Closing the works of a cleaning pen, this housing half meets the lower one at z 2, where the lower wall has a rebate 1.25 mm deep; x runs along the pen and z 0 is the middle of its 3.4 mm wide ribbon. Two screws of 1.7 mm enter from above at (105.5, -11.7) and (191.2, 4.9), and rolls of ribbon up to 18.9 mm in radius, open on top, turn about (130, -19.5) and (177.5, -18.5) and must stay flat. The reel at the first axis has two springy pawls, at z 1.9 to 4.2 and resting at a radius of 7.2, which this half must let past anticlockwise in steps of 9 degrees and hold against 90 N mm the other way, after closing straight down over them; 50,000 are needed yearly, for -10 to 50 °C. The lower half also has two latches at x 60, 3 mm wide, whose barbs reach in to y 3.2 and -3.2 and catch at z 4. Its three pegs, drafted 0.6 degrees, are to be pressed in: two at (102, 4.8) and (170, 4.8), 1.84 mm thick at z 2 and ending at z 5.4, and one at (152, -32), 3.64 mm thick at z -6 and ending at z 2.1. The reels' posts, at most 3.4 mm thick at the first axis and 5.8 mm at the second, end at z 5.7. A push of 12 mm carries the return spring's rod, whose top is at z 3.8, past x 97, and slides a rack whose lugs rise to z 5.8, with their far side at y 2.85.

Steps of 9 degrees mean 40 inner teeth. They are moulded into a ring under the roof, 0.5 mm deep, with 1.7 mm of wall behind their roots. One flank stands square to the pawls and holds the reel; the other lets them ride over. A cone at the ring's mouth springs the pawls inwards as the half comes down, so no tool has to hold them in.

Over each roll lie four spokes, which join a hub to a ring of 21 mm radius. Their edges are at z 2.3, 0.6 mm above the ribbon, so the winding can't climb far.

The piece is PC, with 1.3 mm walls, a 1.5 mm roof and 1 degree of draft, and it parts at the seam. A lip 0.6 mm thick and 1.2 deep drops into the lower half's rebate and stiffens the long neck. The front screw's head sits in a recess; the rear screw goes through a lug.

CAD program (CadQuery, mm):

```python
"""Upper case."""

from math import cos, radians, sin, tan
import cadquery as cq

DRAFT, FINE = 1, 0.6  # degrees: case walls; ribs, bores and small pieces
PLAY = 0.2
RUN = 0.15
FIT = 0.1
SNUG = 0.05
LENGTH, FAR, NEAR, HALF = 209, 7.5, -43.5, 7.5
MOUTH, NECK_Y, NECK_Z = 37.5, 4.9, 6.2
SWELL, FLARE, BLEND_R = (90, 112), (88, 102), 30  # where the neck grows in height, and on its far side
SLANT, ROOT_R, TAIL_R, CORNER_R = 30, 8, 15, 25
WALL, FLOOR, NECK_FLOOR, RIB, TALL_RIB = 1.3, 1.5, 1.2, 1, 1.2
SEAM, LIP_W, LIP_H = 2, 0.6, 1.2
ROOF, NECK_ROOF, NECK_IN, RIB_Z, SOCKET_RIM = HALF - FLOOR, NECK_Z - NECK_FLOOR, NECK_Y - WALL, 2.3, 3.2
TAKE_UP, SUPPLY = (130, -19.5), (177.5, -18.5)
RING_R, PARTITION_R, PARTITION_ARC = 21, 24.3, (111, 243)
GRIP_AT, GRIP_L, GRIP_PITCH = (148.5, -10.3), 65, 6
PEGS, PEG_R, PEG_TOP, COLUMN, COLUMN_R = [(102, 4.8), (170, 4.8)], 0.9, 5.4, (152, -32), 1.8
LATCH_X, LATCH_W, LATCH_Z, LATCH_BARB, LEDGE_Y, LEDGE_X = 60, 3, 4, 0.4, 2.4, (56.3, 66)
SCREW_D = 1.7
SCREW_SEATS = (5.2, 3.7)
BOSS_R = 2
NECK_SCREW, LUG_R, LUG_ANGLE, LUG_END_R = (105.5, -11.7), 27, 56, 2.6
FRONT_POST_R = 1.7
REAR_POST_R = 2.9
ROOT_RIB_Y = -9.5
SEAT_END = 97
RIBBON_W = 3.4
REEL_TOP = RIBBON_W / 2 + PLAY
RATCHET_N, RATCHET_TIP, RATCHET_ROOT, RATCHET_R, LEAD_IN = 40, 6.8, 7.3, 9, 0.7
PAWL_TOP = 4.2
SPRING_Z = 2.5
ROD_D = 2.6
STEM_Y = 2.85
STEM_TOP = REEL_TOP


def polar(r, angle, about=(0, 0)):
    return about[0] + r * cos(radians(angle)), about[1] + r * sin(radians(angle))


def slant_x(centre, r, y):
    """x at y of the slanted edge that lies r behind a centre."""
    return centre[0] + r / cos(radians(SLANT)) - (y - centre[1]) * tan(radians(SLANT))


def narrowed(size, length):
    """A half width, so far further along its draft."""
    return size - length * tan(radians(FINE))


def level(z, centre=(0, 0)):
    return cq.Workplane("XY", origin=(*centre, z))


def span(z, x0, x1, y0, y1):
    """A rectangle given by its limits."""
    return level(z, ((x0 + x1) / 2, (y0 + y1) / 2)).rect(abs(x1 - x0), abs(y1 - y0))


def arc_band(z, r, width, start, end, centre=(0, 0)):
    """A strip along an arc."""
    inner, outer, middle = r - width / 2, r + width / 2, (start + end) / 2
    return (
        level(z, centre)
        .moveTo(*polar(outer, start))
        .threePointArc(polar(outer, middle), polar(outer, end))
        .lineTo(*polar(inner, end))
        .threePointArc(polar(inner, middle), polar(inner, start))
        .close()
    )


def rounded(points, radii, inset=0):
    """A polygon with rounded corners, drawn in by the inset."""
    outline = cq.Wire.makePolygon(points, close=True)
    for corner, r in radii.items():
        outline = outline.fillet2D(r, cq.selectors.NearestToPointSelector(corner).filter(outline.Vertices()))
    if inset:
        outline = outline.offset2D(-inset)[0]
    return cq.Sketch().face(outline)


def flared(profile, height, draft):
    """Prisms that widen upwards, with sharp corners."""
    solids = []
    for wire in profile.vals():
        top = wire.offset2D(height * tan(radians(draft)), "intersection")[0]
        solids.append(cq.Solid.makeLoft([wire, top.moved(cq.Location((0, 0, height)))]))
    return cq.Workplane("XY").newObject(solids)


TAIL = (LENGTH - TAIL_R, NEAR + TAIL_R)
CORNER = (slant_x(TAIL, TAIL_R - CORNER_R, FAR - CORNER_R), FAR - CORNER_R)
SCREWS = [NECK_SCREW, polar(LUG_R, LUG_ANGLE, CORNER)]
PARTITION_END = polar(PARTITION_R, PARTITION_ARC[1], SUPPLY)
LATCH_SLOT = (LATCH_X - LATCH_W / 2 - FIT, LATCH_X + LATCH_W / 2 + FIT)


def case_plan(inset=0):
    """The case's outline at the seam, run on past the mouth."""
    front_r = TAKE_UP[1] - NEAR
    corners = {(slant_x(TAKE_UP, -front_r, -NECK_Y), -NECK_Y): ROOT_R, (slant_x(TAKE_UP, -front_r, NEAR), NEAR): front_r,
               (slant_x(TAIL, TAIL_R, NEAR), NEAR): TAIL_R, (slant_x(TAIL, TAIL_R, FAR), FAR): CORNER_R,
               (FLARE[1], FAR): BLEND_R, (FLARE[0], NECK_Y): BLEND_R}
    return rounded([(MOUTH - 5, NECK_Y), (MOUTH - 5, -NECK_Y), *corners], corners, inset)


def case_form(side, inset, neck, body, edge_r):
    """The plan drafted away from the seam, up (1) or down (-1), to a face that swells from the neck to the body."""
    blends = {(SWELL[1], side * body): BLEND_R, (SWELL[0], side * neck): BLEND_R}
    profile = rounded([(0, SEAM), (LENGTH + 5, SEAM), (LENGTH + 5, side * body), *blends, (0, side * neck)], blends)
    return (
        level(SEAM)
        .placeSketch(case_plan(inset))
        .extrude(side * 2 * HALF, taper=DRAFT)
        .intersect(cq.Workplane("XZ").placeSketch(profile).extrude(FAR - NEAR, both=True))
        .edges("not(|Y)")
        .filter(lambda e: side * e.Center().z > neck - 0.1)
        .fillet(edge_r)
    )


def case_room(side):
    return case_form(side, WALL, NECK_ROOF, ROOF, 0.4)


def mouth_end(side):
    """The space before the mouth, whose edge is drafted away from the seam."""
    height = 2 * HALF
    return (
        cq.Workplane("XZ")
        .polyline([(0, SEAM), (MOUTH, SEAM), (MOUTH + height * tan(radians(DRAFT)), SEAM + side * height), (0, SEAM + side * height)])
        .close()
        .extrude(FAR - NEAR, both=True)
    )


def case_shell(side, lug_z):
    """What both halves share: the shell, the screw lug and the grip lines."""
    tip = (LUG_R + 3.5, 0)
    lug = (
        cq.Workplane(cq.Plane(origin=(*CORNER, SEAM), xDir=(*polar(1, LUG_ANGLE), 0), normal=(0, 0, 1)))
        .placeSketch(rounded([(LUG_R - 6, -11.3), tip, (LUG_R - 6, 11.3)], {tip: LUG_END_R + FIT}))
        .extrude(lug_z - SEAM, taper=DRAFT)
    )
    grip = (
        level(side * HALF)
        .pushPoints([(GRIP_AT[0] + k * GRIP_PITCH * tan(radians(SLANT)), GRIP_AT[1] - k * GRIP_PITCH) for k in range(4)])
        .rect(GRIP_L, 0.6)
        .extrude(side * 0.15, taper=30)
    )
    return case_form(side, 0, NECK_Z, HALF, 1).union(lug).cut(case_room(side)).cut(mouth_end(side)).union(grip)


def upper_pockets():
    """Openings from above: the screw's recess and the windows over the neck's latches."""
    pockets = level(SCREW_SEATS[0], NECK_SCREW).circle(BOSS_R).extrude(3, taper=-DRAFT)
    for s in (-1, 1):
        window = span(LATCH_Z - FIT, *LATCH_SLOT, s * (NECK_IN - LATCH_BARB - PLAY), s * (NECK_IN + LATCH_BARB))
        pockets = pockets.union(flared(window, 4, FINE))
    return pockets


def latch_notches():
    """Room for the lower half's latches."""
    near, far = (
        span(SEAM - LIP_H, *LATCH_SLOT, s * (NECK_IN - SNUG), s * (NECK_Y + 0.5)).extrude(NECK_ROOF - SNUG - SEAM + LIP_H)
        for s in (-1, 1)
    )
    return near.union(far)


def ratchet_pocket():
    """Inner teeth, one flank square to the pawls, that let the take-up reel turn anticlockwise only; their lead-in springs the pawls in as the case is closed."""
    tooth = ((RATCHET_ROOT, 0), (RATCHET_TIP, 0.4), (RATCHET_TIP, 0.5))
    outlines = [
        cq.Wire.makePolygon(
            [(*polar(narrowed(r, z - PAWL_TOP), (k + f) * 360 / RATCHET_N, TAKE_UP), z) for k in range(RATCHET_N) for r, f in tooth],
            close=True,
        )
        for z in (RIB_Z, ROOF)
    ]
    lead_in = cq.Solid.makeCone(RATCHET_ROOT + RUN, RATCHET_TIP - SNUG, LEAD_IN + FIT, pnt=cq.Vector(*TAKE_UP, RIB_Z))
    return cq.Workplane(obj=cq.Solid.makeLoft(outlines, True)).union(lead_in)


case = case_shell(1, SCREW_SEATS[1])

# lip of the lapped seam, which also stiffens the neck
lip_room = level(SEAM - LIP_H).placeSketch(case_plan(WALL - LIP_H * tan(radians(DRAFT)))).extrude(LIP_H, taper=DRAFT)
lip = level(SEAM).placeSketch(case_plan(WALL - LIP_W)).extrude(-LIP_H, taper=DRAFT).cut(lip_room).cut(mouth_end(-1))
case = case.union(lip)

# ledges for the latches, which carry the walls past their notches
for s in (-1, 1):
    case = case.union(span(STEM_TOP + PLAY, *LEDGE_X, s * LEDGE_Y, s * (NECK_IN + FIT)).extrude(NECK_ROOF - STEM_TOP))

# rings and spokes that keep the rolls flat
for centre, hub_r in ((TAKE_UP, RATCHET_R), (SUPPLY, REAR_POST_R + 1.1)):
    for r, hole in ((RING_R, RING_R - RIB), (hub_r, REAR_POST_R + FIT)):
        bore = level(RIB_Z, centre).circle(hole).extrude(ROOF - RIB_Z, taper=DRAFT)
        case = case.union(level(RIB_Z, centre).circle(r).extrude(ROOF - RIB_Z, taper=-DRAFT).cut(bore))
    spokes = level(RIB_Z, centre).polarArray((RING_R + hub_r - RIB) / 2, 45, 360, 4).rect(RING_R - hub_r, RIB)
    case = case.union(flared(spokes, ROOF - RIB_Z, DRAFT))
case = case.cut(ratchet_pocket())

# partition
case = case.union(flared(arc_band(RIB_Z, PARTITION_R, RIB, *PARTITION_ARC, SUPPLY), ROOF - RIB_Z, DRAFT))

# its tie to the wall, and the pegs' sockets
case = case.union(
    span(ROOF, PARTITION_END[0] - RIB, PARTITION_END[0] + PLAY, NEAR + RIB, PARTITION_END[1] + 0.4)
    .extrude(SOCKET_RIM - ROOF, taper=FINE)
)
case = case.union(level(ROOF).pushPoints(PEGS).circle(PEG_R + RIB).extrude(SOCKET_RIM - ROOF, taper=FINE))
case = case.cut(level(SEAM).pushPoints(PEGS).circle(PEG_R).extrude(PEG_TOP + PLAY - SEAM, taper=FINE))

# rib across the neck's root, over the spring's rod
case = case.union(
    span(ROOF, SEAT_END, SEAT_END + RIB, ROOT_RIB_Y, FAR - FLOOR)
    .extrude(SPRING_Z + ROD_D / 2 + PLAY - ROOF, taper=FINE)
)

# socket of the front post, and the rail beside the rack's lugs
case = case.union(
    level(ROOF, TAKE_UP).circle(FRONT_POST_R + RIB).circle(FRONT_POST_R).extrude(PAWL_TOP + 2 * PLAY - ROOF)
)
case = case.union(
    span(ROOF, PEGS[0][0] + 5, PEGS[1][0] - 10, STEM_Y + FIT, STEM_Y + FIT + RIB).extrude(PAWL_TOP + 2 * PLAY - ROOF)
)

# column, pressed on its peg to hold the wide side shut
case = case.union(level(ROOF, COLUMN).circle(COLUMN_R + TALL_RIB).extrude(-ROOF - SEAM, taper=FINE))
case = case.cut(level(-ROOF, COLUMN).circle(COLUMN_R).extrude(2 * ROOF, taper=FINE))

# screw boss
for r, z in ((BOSS_R + 1.2, SCREW_SEATS[0] - WALL), (BOSS_R, SEAM)):
    case = case.union(level(z, NECK_SCREW).circle(r).extrude(ROOF + PLAY - z, taper=-DRAFT))
case = case.cut(level(SEAM).pushPoints(SCREWS).circle(SCREW_D / 2 + FIT).extrude(HALF - SEAM))
case = case.cut(upper_pockets()).cut(latch_notches())

result = case
```
